- Joins a drone's arm tube to its hub hinge. Datum: hinge axis; x outward, z up.
- Fork: cheeks 23.4 mm apart, back wall at x = -7 from z = -8 up, hub plate at z = 29. At the arm, cheeks and plate end at x = 11.5. A 5.96 mm sleeve is the pivot.
- A 1 mm rubber washer, 12 mm across, goes on each side, to be squeezed by a quarter.
- Tube: 25 mm outside, rising 7° outward. Its axis passes 17 mm above the hinge; its end lies 18 mm out along it.
- Lock pin: upright at x = 2. Its head is 10 mm round with flats 5.4 mm apart, from z = 23.3 to 27.8. It turns 90° to lock.
- Rotor thrust of 23 N acts 345 mm along the tube; the arm's weight gives 0.9 N m downward.
- The arm folds down 97° to a stop.
- Four wires pass from an 18 mm hole in the back wall, centred at z = 10, into the tube.
- 18,000 a year, outdoors.

Thrust turns the root upward with 23 × 0.345 = 7.9 N m. I let a nose above the pivot meet the fork's back wall between z = 19 and 26. That is about 350 N on some 76 mm², or 5 MPa, easy for PA6-GF30. Folded, a flat heel under the root meets the same wall.

The lock only has to stop the nose from swinging out. The nose has a slot for the head's flats, open to the back, that ends in a 10.3 mm hole where the turned head is trapped. A smaller hole beside it forms ramps that draw the nose home.

The sides taper with the draft to 21.9 mm at the pivot, which leaves 0.75 mm for each washer. Between the ears runs a 15 mm wire channel, and a web below the pivot keeps the washers from pushing the ears together.

The tube sits 34 mm deep in a bonded socket with a 2.45 mm wall, cross-drilled for rivets. Slides form the socket and the channel; the pivot, keyhole and rivet holes are drilled in one jig.

The model, in build123d:

```python
"""Arm root. Turns on its two ears. Raised, its nose bears on the fork's back wall, and folded, its heel; the keyhole's ramps draw it home."""

from math import acos, atan2, cos, degrees, hypot, radians, sin, tan
from build123d import *

CORE_DRAFT = 0.6
GLUE_GAP = 0.1
ARM_RISE = 7
ARM_OFFSET = 17
STOP_X, STOP_Z = -7, 19
PIVOT_D = 6
ROOT_WIDTH, ROOT_CHANNEL, KNUCKLE_R, ROOT_HEEL = 22.25, 15.2, 6.5, (4, 10)
ROOT_WEB_BACK, ROOT_WEB_DROP, ROOT_WEB_BLEND = 3.5, 4, 0.6  # the web ends behind the pivot and lies under it
NOSE_TOP, NOSE_SLAB, NOSE_END = 27, 4, 14
ROOT_SEAT, ROOT_END, ROOT_KEEL = 18, 52, 19  # along the tube, and under its axis
SOCKET_R, SOCKET_START, ROOT_RIVET = 15, 16, 42
ROOT_WAY_D, ROOT_WAY_DROP = 14.4, 3.8
LOCK_X = 2
KEY_D = 10
KEY_FLATS = 5.4
KEYHOLE_PLAY, KEYHOLE_X, KEY_RAMP_D, KEY_RAMP_X = 0.3, LOCK_X + 0.17, 8, LOCK_X - 2.2
TUBE_D = 25
RIVET_HOLE = 3.1
WALL = 2.5


def polar(r, angle):
    return r * cos(radians(angle)), r * sin(radians(angle))


def on_tube(along, above):
    """A place beside the rising tube's axis, as x and z from the arm hinge."""
    (ax, az), (ux, uz) = polar(along, ARM_RISE), polar(ARM_OFFSET + above, ARM_RISE + 90)
    return ax + ux, az + uz


TUBE_PLANE = Plane(Plane.XZ.from_local_coords(on_tube(0, 0)), (0, 1, 0), Plane.XZ.from_local_coords(polar(1, ARM_RISE)))
ARM_PLANE = Plane(TUBE_PLANE.origin, TUBE_PLANE.z_dir, TUBE_PLANE.y_dir)
UP = (Align.CENTER, Align.CENTER, Align.MIN)
DOWN = (Align.CENTER, Align.CENTER, Align.MAX)


def band(*wheels):
    """The face inside a taut band laid anticlockwise round circles (x, y, r); r is negative in a hollow and 0 at a corner."""
    runs, edges = [], []
    for (x0, y0, r0), (x1, y1, r1) in zip(wheels, wheels[1:] + wheels[:1]):
        side = degrees(atan2(y1 - y0, x1 - x0) - acos((r0 - r1) / hypot(x1 - x0, y1 - y0)))
        runs.append((Vector(x0, y0) + Vector(polar(r0, side)), Vector(x1, y1) + Vector(polar(r1, side)), side))
    for (x, y, r), before, after in zip(wheels, runs[-1:] + runs, runs):
        if r:
            sweep = (after[2] - before[2]) % (360 if r > 0 else -360)
            edges.append(Edge.make_three_point_arc(before[1], Vector(x, y) + Vector(polar(r, before[2] + sweep / 2)), after[0]))
        edges.append(Edge.make_line(after[0], after[1]))
    return Face(Wire(edges))


def turned(*profile):
    """A solid of revolution about z from (radius, z) corners; a third number rounds that corner."""
    with BuildPart(mode=Mode.PRIVATE) as body:
        with BuildSketch(Plane.XZ) as section:
            Polygon(*[corner[:2] for corner in profile], align=None)
            for r, z, radius in (corner for corner in profile if len(corner) == 3):
                fillet(section.vertices().sort_by_distance(Vector(r, z))[0], radius)
        revolve(axis=Axis.Z)
    return body.part


def cross_hole(d, x=0, z=0, length=60):
    """A round hole along y."""
    return Solid.make_cylinder(d / 2, length, Plane((x, -length / 2, z), z_dir=(0, 1, 0)))


def root_channel():
    """The room between the root's ears, through which the wires pass. Under them a web holds the ears apart against the rubber washers."""
    with BuildPart(mode=Mode.PRIVATE) as channel:
        with BuildSketch(TUBE_PLANE.offset(SOCKET_START - 1 - 3 * SOCKET_R)):
            Rectangle(ROOT_CHANNEL + 0.7, 4 * SOCKET_R)
        extrude(amount=3 * SOCKET_R, taper=CORE_DRAFT)
        with BuildSketch(Plane.XZ):
            top, under, r = -ARM_OFFSET - ROOT_WEB_DROP, -3 * SOCKET_R, ROOT_WEB_BLEND
            add(band((*on_tube(r - ROOT_WEB_BACK, top - r), r), (*on_tube(-ROOT_WEB_BACK, under), 0), (*on_tube(ROOT_SEAT, under), 0),
                     (*on_tube(ROOT_SEAT, top + 0.2), 0)))
        extrude(amount=ROOT_CHANNEL, both=True, mode=Mode.SUBTRACT)
        fillet([edge for edge in channel.edges(Select.NEW) if abs(edge.center().Y) > WALL], ROOT_WEB_BLEND)
        with Locations((0, 0, NOSE_TOP - NOSE_SLAB)):
            Box(ROOT_END, ROOT_END, ROOT_END, align=UP, mode=Mode.SUBTRACT)
    return channel.part


def tube_seat(d, depth, draft=0):
    """The room for a bonded tube, from its shoulder at z = 0 to its chamfered mouth."""
    r = (d + GLUE_GAP) / 2
    mouth = r + depth * tan(radians(draft))
    return turned((0, 0), (r, 0), (mouth, depth - 0.5), (mouth + 0.5, depth), (0, depth))


drilled = True

reach = 2 * SOCKET_R
lean = reach * tan(radians(CORE_DRAFT))
with BuildPart(mode=Mode.PRIVATE) as socket:
    with BuildSketch(TUBE_PLANE):
        Circle(SOCKET_R)
    extrude(amount=ROOT_END)
    with BuildSketch(Plane.XZ):
        Polygon(on_tube(SOCKET_START, 0), on_tube(SOCKET_START + lean, reach), on_tube(-1, reach), on_tube(-1, -reach),
                on_tube(SOCKET_START + lean, -reach), align=None)
    extrude(amount=reach, both=True, mode=Mode.SUBTRACT)
with BuildPart() as root:
    with BuildSketch(Plane.XZ):
        heel = [(*on_tube(along, STOP_X - ARM_OFFSET), 0) for along in ROOT_HEEL]
        add(band((0, 0, KNUCKLE_R), *heel, (*on_tube(ROOT_END, -ROOT_KEEL), 0), (*on_tube(ROOT_END, 5), 0), (NOSE_END, NOSE_TOP, 0),
                 (STOP_X + 1, NOSE_TOP - 1, 1), (STOP_X, STOP_Z, 0)))
    extrude(amount=ROOT_WIDTH, both=True)
    with BuildSketch(TUBE_PLANE):
        half, edge = ROOT_WIDTH / 2, ROOT_WIDTH / 2 - lean
        Polygon((half, 0), (edge, reach), (-edge, reach), (-half, 0), (-edge, -reach), (edge, -reach), align=None)
    extrude(amount=2 * ROOT_END, both=True, mode=Mode.INTERSECT)
    with BuildSketch(ARM_PLANE.offset(-reach)), Locations((ROOT_SEAT, 0)):
        RectangleRounded(ROOT_END - ROOT_SEAT - WALL, ROOT_WIDTH - 2 * WALL, 1.5, align=(Align.MIN, Align.CENTER))
    extrude(amount=reach, taper=CORE_DRAFT, mode=Mode.SUBTRACT)
    add(socket.part)
    add(root_channel(), mode=Mode.SUBTRACT)
    with Locations(TUBE_PLANE.offset(ROOT_SEAT)):
        add(tube_seat(TUBE_D, ROOT_END - ROOT_SEAT), mode=Mode.SUBTRACT)
        with Locations((0, -ROOT_WAY_DROP)):
            Cone(ROOT_WAY_D / 2 - 0.2, ROOT_WAY_D / 2, 7, align=DOWN, mode=Mode.SUBTRACT)
    with BuildSketch(Plane.XY.offset(NOSE_TOP - NOSE_SLAB - 1)), Locations((STOP_X, 0)):
        SlotCenterToCenter(2 * (LOCK_X - STOP_X), KEY_FLATS + KEYHOLE_PLAY)
    with BuildSketch(Plane.XY.offset(NOSE_TOP + 1)), Locations((STOP_X, 0)):
        SlotCenterToCenter(2 * (LOCK_X - STOP_X), KEY_FLATS + 2 * KEYHOLE_PLAY)
    loft(mode=Mode.SUBTRACT)
    if drilled:
        add([cross_hole(PIVOT_D), cross_hole(RIVET_HOLE, *on_tube(ROOT_RIVET, 0))], mode=Mode.SUBTRACT)
        with Locations((KEYHOLE_X, 0, NOSE_TOP)):
            Hole((KEY_D + KEYHOLE_PLAY) / 2, NOSE_SLAB + 1)
        with Locations((KEY_RAMP_X, 0, NOSE_TOP)):
            Hole(KEY_RAMP_D / 2, NOSE_SLAB + 1)

result = root.part
```
